A quadcopter's battery pack slides into a tunnel from the tail, and this is the pack's upper half. Datum: x from the middle, y toward the tail, z up, in mm.

- The tray below has its rim at z 31: x ±14.5, y −24 to 62, corners R2, wall 1.1.
- 1.4 mm screws come up at (±10.3, −19), out of bosses that end at z 27.1, and at (±10.3, 50), through a board whose top is at z 28.1.
- The cell's top is at z 34, from y −14 to 44. A foam pad on it, 2.6 mm thick and from y −7 to 19, should be squeezed by about a third.
- The tunnel's roof is at z 37.2 and 1.2 thick, with a window at x ±5.5, y 46.3 to 50.4.
- The pack must lock there by itself, hold 9 N toward the tail, and come free with one thumb. The roof ends near y 53.
- A charging socket sits under the tail end, top near z 30.8.
- 100,000 a year.

Locking, holding and letting go can all be done by a tongue of the lid itself, so the latch needs no extra piece. ABS is springy enough, and moulding forms the tongue with the lid.

The tongue is 14 mm wide, 2 mm thick and 25.4 mm long. It springs from a stiffened bridge between the side walls. Its barb is 10 mm wide and stands 1.1 mm into the window: the ramp faces the way in, and the square face takes the 9 N. Three ribs at the tail give the thumb a hold. A peg under the tongue lands on the charging socket before the tongue is overbent.

Sliding in presses the barb down by 1.1 mm, some 15.5 mm from the root, and strains the ABS there by up to 1.5 × 2 × 1.1 / 15.5² = 1.4%. ABS bears about 1.5% again and again, but only at a smooth root. Left sharp, the slot's two corners beside the root might crack in use, so they are rounded to R0.5.

The roof is 1.1 mm thick with its inside at z 35.8. That leaves 1.8 mm for the 2.6 mm foam, which is squeezed by 31% and leaves the cell room to swell. The bridge and the tongue hang 0.9 mm lower than the roof, so under them the cell has only 0.9 mm. Four corner pegs, 1.2 mm deep, locate the lid in the tray, and four bosses reach down to the screws.

The part in CadQuery (millimetres):

```python
"""Battery lid."""

from math import radians, tan
import cadquery as cq

WALL = 1.2
THIN = 1.1  # walls of the pack
DRAFT = 0.7
SIDES = (1, -1)
SOCKET = 1.2  # how far a boss or peg enters the piece that it locates
SMALL_BOSS = 3.0
SMALL_PILOT = 1.1
SMALL_DEPTH = 3.7
DECK_Z = 37.2
BOARD_T = 1
PACK_X, PACK_FRONT, PACK_BACK, PACK_R = 14.5, -24, 62, 2
PACK_SEAM = 31
PACK_TOP = DECK_Z - 0.3
PACK_SCREWS = [(10.3, -19), (10.3, 50)]
CHARGE_Z = 27.1
GRIPS = (57.3, 59.6)
GRIP_D = 1.5
LATCH_X = 7
LATCH_T = 2
LATCH_ROOT = 34.5
LATCH_CATCH = 50.3
LATCH_TIP = 59.9
BARB, BARB_X, THUMB_H, LATCH_BRIDGE = 1.4, 5, 2.8, 14
LATCH_STOP_Z = 33.2
LATCH_R = 0.5  # of the slot's corners beside the tongue's root


def pairs(*places):
    """Each place, and its mirror image on the left."""
    return [(side * x, y) for x, y in places for side in SIDES]


def block(x, y0, y1, z0, z1):
    """A box that reaches x to both sides."""
    return cq.Workplane(origin=(0, y0, z0)).box(2 * x, y1 - y0, z1 - z0, centered=(True, False, False))


def pins(places, d, start, end, draft=DRAFT):
    """Round bosses of diameter d at the start, which narrow by their draft toward the end."""
    height = abs(end - start)
    cone = cq.Solid.makeCone(
        d / 2,
        d / 2 - height * tan(radians(draft)),
        height,
        cq.Vector(0, 0, start),
        cq.Vector(0, 0, 1 if end > start else -1),
    )
    return cq.Workplane().pushPoints(places).eachpoint(lambda loc: cone.moved(loc))


def pack_plan(wall=0):
    return (
        cq.Sketch()
        .rect(2 * (PACK_X - wall), PACK_BACK - PACK_FRONT - 2 * wall)
        .vertices()
        .fillet(PACK_R - wall)
    )


roof = PACK_TOP - THIN
seam = cq.Workplane(origin=(0, (PACK_FRONT + PACK_BACK) / 2, PACK_SEAM))
lid = (
    seam.placeSketch(pack_plan())
    .extrude(PACK_TOP - PACK_SEAM, taper=DRAFT)
    .faces(">Z")
    .edges()
    .chamfer(0.5)
)
lid = lid.cut(seam.placeSketch(pack_plan(THIN)).extrude(roof - PACK_SEAM, combine=False, taper=DRAFT))

for at, z in zip(PACK_SCREWS, (CHARGE_Z, CHARGE_Z + BOARD_T)):
    pilots = (
        cq.Workplane(origin=(0, 0, z))
        .pushPoints(pairs(at))
        .circle(SMALL_PILOT / 2)
        .extrude(SMALL_DEPTH + 1)
    )
    lid = lid.union(pins(pairs(at), SMALL_BOSS, z, roof, -DRAFT)).cut(pilots)

# pegs that locate it in the tray's corners, and the grips
corners = pairs((PACK_X - PACK_R, PACK_FRONT + PACK_R), (PACK_X - PACK_R, PACK_BACK - PACK_R))
grips = pairs(*[(PACK_X, y) for y in GRIPS])
lid = (
    lid.union(pins(corners, 2 * (PACK_R - THIN) + 0.4, PACK_SEAM, roof, -DRAFT))
    .union(pins(corners, 2 * (PACK_R - THIN) - 0.1, PACK_SEAM, PACK_SEAM - SOCKET, 6))
    .union(pins(grips, GRIP_D, PACK_SEAM, roof))
)

# thumb latch: a tongue that springs from a bridge between the side walls, with a barb whose ramp faces the way in, and a ribbed pad
lid = (
    lid.union(block(PACK_X - THIN / 2, LATCH_ROOT - LATCH_BRIDGE, LATCH_ROOT, PACK_TOP - LATCH_T, roof))
    .cut(block(LATCH_X + 1, LATCH_ROOT, LATCH_TIP + 0.9, roof, PACK_TOP))
    .union(block(LATCH_X, LATCH_ROOT, LATCH_TIP, PACK_TOP - LATCH_T, PACK_TOP))
)
# sharp corners beside the root might crack, as each insertion strains them
lid = (
    lid.edges("|Z")
    .edges(
        cq.selectors.BoxSelector(
            (-LATCH_X - 0.1, LATCH_ROOT - 0.1, PACK_TOP - LATCH_T - 0.1),
            (LATCH_X + 0.1, LATCH_ROOT + 0.1, PACK_TOP + 0.1),
        )
    )
    .fillet(LATCH_R)
)
barb = (
    cq.Workplane("YZ")
    .polyline(
        [
            (LATCH_CATCH - 3.8, PACK_TOP),
            (LATCH_CATCH, PACK_TOP),
            (LATCH_CATCH, PACK_TOP + BARB),
            (LATCH_CATCH - 0.6, PACK_TOP + BARB),
        ]
    )
    .close()
    .extrude(BARB_X, both=True)
)
ribs = (
    cq.Workplane(origin=(0, 0, PACK_TOP))
    .pushPoints([(0, LATCH_TIP - 2.3 * k - WALL / 2) for k in range(3)])
    .rect(2 * LATCH_X, WALL)
    .extrude(THUMB_H, taper=2)
)
lid = (
    lid.union(barb)
    .union(ribs)
    .union(pins([(0, LATCH_TIP - 2)], 2, PACK_TOP - LATCH_T, LATCH_STOP_Z))  # lands on the USB socket before the tongue is overbent
)

result = lid
```
